On our robot's welding torch the neck is changed by hand, in gloves. This nut holds it, and presses together the two contact faces that carry 300 A.

Take the torch body's front end as zero, forward positive. The body has an M42 × 1.5 outside thread from -13 to 0 mm, and a 44 mm shoulder at -16.5 mm. The neck's stack is 30 mm across from 0.5 mm on; the nut must push on its front flange, whose forward face lies at 12 mm. Beyond that the neck is 26 mm thick. The stack's outer surfaces are insulated, so the nut is not live.

Tightening is by hand, about 10 N m. The neck gets warm and spatter flies. We want low weight, as it hangs on the wrist. Make 50 per year.

The force is modest: 10 N m on a 42 mm thread gives roughly 10 / (0.2 × 0.042) = 1,200 N. So light metal will do, and I turn the nut from 7075-T6 bar, whose thread stands frequent use better than a softer alloy. It is anodised black.

The thread runs back to -16 mm, 0.5 mm short of the shoulder, so the nut always closes on the neck and never on the body. In front a 30.5 mm bore clears the stack, and a shoulder at 12 mm pushes on its flange round a 26.2 mm opening. That ring has about 170 mm² of contact, or 7 MPa.

The grip is 50 mm across and 22 mm long, with 16 flutes milled 1.75 mm deep for a gloved hand. They leave 2.25 mm of wall over the thread. In front of the grip the nut steps down to a slim cone, from 35 to 32 mm, which saves weight and gives spatter less to land on.

The part in FreeCAD (millimetres):

```python
"""Torch nut. The torch body's front end lies at z = -30, and forward is -z: a place p in the brief is z = -30 - p."""

import FreeCAD as App
import Part
from FreeCAD import Vector

LEAD = 0.5  # lead-in chamfer
TORCH_THREAD = (42, 1.5)
TORCH_NOSE = -30
NUT_D, NUT_TOP, NUT_STEP, NUT_END, NUT_FLUTES, NUT_FLUTE_CIRCLE = 50, -14, -36, -54, 16, 52.5
NECK_SOCKET = (26, -70, -78)
NECK_FLANGE = (30, -33, -42)


def section(*corners):
    """Half section of a round piece, from its corners (diameter, z). A third number chamfers that corner."""
    places = [Vector(d / 2, 0, z) for d, z, *_ in corners]
    points = []
    for k, (place, corner) in enumerate(zip(places, corners)):
        if len(corner) == 3:
            for neighbour in (places[k - 1], places[(k + 1) % len(places)]):
                points.append(place + (neighbour - place).normalize() * corner[2])
        else:
            points.append(place)
    return Part.Face(Part.makePolygon(points + points[:1]))


def circle_of(count, diameter, z=0):
    """Places on a bolt circle, none of them on the x axis."""
    first = 180 / count
    return [App.Rotation(Vector(0, 0, 1), first + k * 360 / count).multVec(Vector(diameter / 2, 0, z)) for k in range(count)]


def make_torch_nut():
    (thread, _), (flange, _, seat) = TORCH_THREAD, NECK_FLANGE
    bore = NECK_SOCKET[0] + 0.2
    profile = section((thread, NUT_TOP), (NUT_D, NUT_TOP, LEAD), (NUT_D, NUT_STEP, LEAD), (35, NUT_STEP), (32, NUT_END, 1), (bore, NUT_END), (bore, seat), (flange + 0.5, seat),
                      (flange + 0.5, TORCH_NOSE - 3), (thread + 0.4, TORCH_NOSE - 3), (thread + 0.4, TORCH_NOSE), (thread, TORCH_NOSE))
    # start the revolve in the middle of a flute, so that the seam splits no land
    profile.rotate(Vector(0, 0, 0), Vector(0, 0, 1), 180 / NUT_FLUTES)
    nut = profile.revolve(Vector(0, 0, 0), Vector(0, 0, 1), 360)
    flutes = [Part.makeCylinder(3, NUT_TOP - NUT_STEP, place) for place in circle_of(NUT_FLUTES, NUT_FLUTE_CIRCLE, NUT_STEP)]
    return nut.cut(flutes).removeSplitter()


result = make_torch_nut()
Part.show(result)
```
